A robot's control box holds four circuit boards. They should be fitted and wired on the bench, and later come out together after undoing four screws from above.

Datum: the first of four M4 posts on the box's floor, 8.5 mm high. The others are at (112, 0), (0, 275) and (112, 275) mm.

- Three boards with 3.2 mm holes on an 87 x 63 mm grid, centred at (55, 126), (55, 201) and (55, 276).
- One board with holes on an 87 x 95 mm grid, centred at (55, 33). Its outer edge is at y = -47, and its sockets sit in openings of the box's wall there.
- All four boards are 96 mm wide in x.
- The boards need 6 mm of air below them.
- Two M5 screws with 10 mm washers hold the box itself, at (112, -20) and (112, 255). A driver must reach them with the boards in place.
- Room: x from -9 to 120, between the power supply's plate and the fans; y from -45 to 345.
- Load: the boards, and hands pushing plugs in.
- 10 a year.

A flat sheet is all this needs: aluminium, 2 mm thick, 126 x 338 mm, laser-cut in one go. It weighs about 0.23 kg and has no bends, so it lifts out between its neighbours.

Sixteen 4.2 mm holes take M3 standoffs, 8 mm long, pressed in from below; 6 mm stands above the sheet. They stay in the sheet when a board is changed, so no loose nuts can fall among live parts. The alloy is soft enough to flow round their knurls.

Four 4.5 mm holes sit over the box's posts, with some play for the bent box.

The two box screws lie near the long edge. There the sheet is notched 14.5 mm deep, over 15 mm of the edge at one screw and off the corner at the other, so that screw, washer and driver pass from above with the boards in place.

The sheet ends short of the last board's outer edge, so that board can reach the wall with its sockets. To come out, the sheet first slides 8 mm away from that wall, to y = 325 mm at its far end, and then lifts.

CAD program (build123d, mm):

```python
"""Mounting plate. Its origin is the middle of its underside, z up; the brief's first post is at (-56, -148) from there.

The constants for posts and boards count from the middle of the box.
"""

from build123d import *

BASE_R = 150
CLEAR = {3: 3.4, 4: 4.5, 5: 5.5, 6: 6.6}
FRAME_W = 900
TUBE = 50
RAIL_Y = (FRAME_W - TUBE) / 2
BOX_X, BOX_Y = -300, -254
RAIL_FIX_X, BEAM_FIX_X = (-390, -185), (-357, -185)  # in the frame; a driver reaches them past the fitted plates
BOX_SCREWS = [(x - BOX_X, y - BOX_Y) for y, places in ((-RAIL_Y, RAIL_FIX_X), (-BASE_R, BEAM_FIX_X)) for x in places]
PLATE, PLATE_AT, PLATE_T = (126, 338), (59, -3), 2  # mounting plate of the boards
PLATE_NOTCH = (30, 15, 7)  # round a box screw
BOARD_PLATE_POSTS = [(x, y) for x in (3, 115) for y in (-151, 124)]
POST_M3 = (4.2, 8)
BOARD_EDGE = 4.5
SERVO_BOARD, SERVO_AT = (96, 72), [(58, -25), (58, 125), (58, 50)]
HUB_BOARD, HUB_AT, HUB_OVERHANG = (96, 132), (58, -132), 28  # USB, stop relay, fuses, brake chopper and tool port


def board_holes(size, overhang=0):
    x, y = size[0] / 2 - BOARD_EDGE, size[1] / 2 - BOARD_EDGE
    return [(-x, overhang - y), (x, overhang - y), (-x, y), (x, y)]


SERVO_HOLES, HUB_HOLES = board_holes(SERVO_BOARD), board_holes(HUB_BOARD, HUB_OVERHANG)
BOARD_POSTS = [(u + x, v + y) for u, v in SERVO_AT for x, y in SERVO_HOLES] + [(HUB_AT[0] + x, HUB_AT[1] + y) for x, y in HUB_HOLES]
PLATE_CUTS = ([(*p, CLEAR[4]) for p in BOARD_PLATE_POSTS] + [(*p, POST_M3[0]) for p in BOARD_POSTS]
              + [(x + (PLATE_NOTCH[0] - PLATE_NOTCH[1]) / 2, y, *PLATE_NOTCH) for x, y in BOX_SCREWS if x > 0])


def openings(cuts):
    with BuildSketch() as sketch:
        for a, b, *size in cuts:
            with Locations((a, b)):
                if len(size) == 1:
                    Circle(size[0] / 2)
                else:
                    RectangleRounded(*size)
    return sketch.sketch


def flat_plate(size, corner, thickness, cuts):
    with BuildPart() as plate:
        with BuildSketch():
            RectangleRounded(*size, corner)
            add(openings(cuts), mode=Mode.SUBTRACT)
        extrude(amount=thickness)
    return plate.part


size = PLATE
middle = PLATE_AT
cuts = PLATE_CUTS

result = flat_plate(size, 3, PLATE_T, [(x - middle[0], y - middle[1], *cut) for x, y, *cut in cuts])
```
